Locking a valve handle is this part's task: it slides in a hub's 15 mm cross bore and enters 7 mm holes in a surrounding sleeve of 25 mm bore and 30 mm outside. Taking the stem axis as datum, the bore ends in a step 8.5 mm behind it, where a 10 mm rod comes through to be screwed in and a spring 14.6 mm outside and 12 mm inside is seated, 13.5 mm long when locked and solid at 7.8 mm. A 4 mm pull must free the lock and then meet a firm stop; locked, the nose takes about 780 N sideways, the spring pushes with up to 39 N, and the part must be held against turning, from outside the sleeve, while the rod is tightened. Needed: 3,000 a year, greased, in wet rooms.

Everything is round about one line, so it is turned from 304 bar.

The head is 14.95 mm, sliding with 0.05 mm of clearance. Behind it an 11.8 mm tail fits inside the spring. The tail is 9.5 mm long, so it meets the step after the 4 mm pull with the spring still 1.7 mm from solid.

The nose is 6.97 mm and parallel for 1.5 mm: side load finds no slope there to push it out. Ahead of that it tapers to 6 mm, which draws the hole into line. Locked, the tip is 15.5 mm from the stem axis; pulled, 11.5 mm, inside the sleeve's 12.5 mm radius.

The tail has a plain 10.03 mm bore for 5 mm, which steadies the rod ahead of the M10 × 1 thread. A 3 mm hexagon is broached through the nose for a holding key. It leaves about 30 mm² of nose, or 26 MPa of shear at 780 N.

The part in build123d (millimetres):

```python
"""Plunger. Tail on z = 0, nose up."""

from math import sqrt
from build123d import *

EDGE = 0.4  # edge break
SLEEVE_BORE = 25
LOCK_HOLE = 7
CROSS_BORE = 15
CROSS_STEP = 8.5
PULL = 4
PLUNGER_D, PLUNGER_L, TAIL_D, HEAD_END = CROSS_BORE - 0.05, 20, 11.8, 14.3
NOSE_D, NOSE_LAND, NOSE_TIP = LOCK_HOLE - 0.03, 1.5, 6  # the taper draws the hole into line; the close land can't wedge or cam out
NOSE_KEY, NOSE_PILOT = 3, 3.1  # a hexagon key holds the plunger while the rod is tightened
PLUNGER_X = PULL - CROSS_STEP
NOSE_ROOT = sqrt(SLEEVE_BORE**2 - NOSE_D**2) / 2 - PLUNGER_X
SPRING_L = 13.5
TAIL_L = SPRING_L - PULL
ROD_D = 10
ROD_IN = 14.5
ROD_PITCH = 1
ROD_PLAIN, SPIGOT_D = 3.5, ROD_D + 0.03  # the plunger's tail sleeves the plain bar ahead of the thread
SPIGOT_L, PLUNGER_TAPPED = ROD_PLAIN + 1.5 * ROD_PITCH, ROD_IN - 1.5 * ROD_PITCH


def section(*corners):
    """Half section about Z through (radius, z) or (radius, z, fillet) corners."""
    with BuildSketch(Plane.XZ) as sketch:
        with BuildLine():
            Polyline([c[:2] for c in corners], close=True)
        make_face()
        for r, z, radius in (c for c in corners if len(c) == 3):
            fillet(sketch.vertices().sort_by_distance((r, z))[0], radius)
    return sketch.sketch


with BuildPart() as plunger:
    revolve(section(
        (0, 0), (TAIL_D / 2, 0), (TAIL_D / 2, TAIL_L), (PLUNGER_D / 2, TAIL_L, EDGE), (PLUNGER_D / 2, HEAD_END, EDGE),
        (NOSE_D / 2, NOSE_ROOT), (NOSE_D / 2, NOSE_ROOT + NOSE_LAND), (NOSE_TIP / 2, PLUNGER_L, 2 * EDGE), (0, PLUNGER_L)), Axis.Z)
    for d, depth in ((SPIGOT_D, SPIGOT_L), (ROD_D, PLUNGER_TAPPED), (ROD_D - ROD_PITCH, ROD_IN)):
        with BuildSketch():
            Circle(d / 2)
        extrude(amount=depth, mode=Mode.SUBTRACT)
    with BuildSketch():  # hexagon socket
        RegularPolygon(NOSE_KEY / 2, 6, major_radius=False)
        Circle(NOSE_PILOT / 2)
    extrude(amount=PLUNGER_L, mode=Mode.SUBTRACT)

result = plunger.part
```
